A horizontal linear module, 956 mm long, needs a lid over its screw and motor. The module's carriage reaches out past both long edges of the lid. Heights are from the module's base, widths from its centre plane, lengths from one end.

- It rests on two supports with flat tops at 74.5 mm, centred 12 and 944 mm from the end, each with M4 threads at ±25 mm.
- The carriage deck passes below at 59.5 mm. Its wings rise outside ±55 mm, and a plate bolted across them passes at 79 mm. In its full stroke the plate covers 53 to 782 mm of the length.
- The motor fills ±30 mm up to 69 mm.
- The lid carries its own weight and an occasional hand. It must come off for service.
- Indoor use, ordinary dust; 200 a year.

The lid has to fit between a deck at 59.5 mm and a plate at 79 mm, and keep those gaps along 956 mm. An extrusion in 6063-T6 does this with one constant section, sawn to length, drilled in a jig and anodised.

The wall is 2.5 mm. The flat top has its inside face at 74.5 mm, on the supports, and its outside at 77 mm, 2 mm under the moving plate. That leaves 5.5 mm over the motor. The sides slope down to short upright edges at ±52.5 mm, 2.5 mm inside the wings. These edges end at 61 mm, 1.5 mm above the deck, and stiffen the long free sides.

The gaps hold only while nobody presses on the lid. The section has about 5,100 mm⁴ over 932 mm between the screws, so a hand's 50 N at mid-length bends it 50 × 932³ / (48 × 69,000 × 5,100) = 2.4 mm, and the edges touch the deck if the carriage stands there. At 27 MPa the lid springs back unharmed, but hands must stay off it while the carriage can move.

Four 4.5 mm holes take M4 screws from outside, two at each end, so the cover lifts off once the plate across the wings is unbolted. Their button heads stand 2.2 mm proud, higher than the plate's underside, but lie beyond its travel.

CAD program (CadQuery, mm):

```python
"""Y cover."""

import math
import cadquery as cq

CLEARANCE = {3: 3.4, 4: 4.5, 5: 5.5, 6: 6.6, 8: 9}
COVER_SCREW_X = 12

length = 956
height = 77
flat = 33
eave_y, eave_z = 52.5, 66
lip = 61
cover_screw_y = 25
cover_t = 2.5


def pairs(xs, y):
    return [(x, side * y) for x in xs for side in (-1, 1)]


def cover_section():
    """Half of the section; a third number rounds that corner."""
    t = cover_t
    slope = math.atan2(height - eave_z, eave_y - flat)
    return [(flat, height, 6), (eave_y, eave_z, t + 0.5), (eave_y, lip, 0.5), (eave_y - t, lip, 0.5),
            (eave_y - t, eave_z - t * math.tan(math.pi / 4 - slope / 2), 0.5),
            (flat - t * math.tan(slope / 2), height - t, 6 - t)]


cover_screws = (COVER_SCREW_X, length - COVER_SCREW_X)

half = cover_section()
corners = half + [(-y, z, radius) for y, z, radius in reversed(half)]

part = cq.Workplane("YZ").polyline([(y, z) for y, z, _ in corners]).close().extrude(length)
for y, z, radius in corners:
    part = part.edges("|X").edges(cq.selectors.NearestToPointSelector((length / 2, y, z))).fillet(radius)

result = (
    part.copyWorkplane(cq.Workplane("XY", origin=(0, 0, height)))
    .pushPoints(pairs(cover_screws, cover_screw_y))
    .hole(CLEARANCE[4], cover_t)
)
```
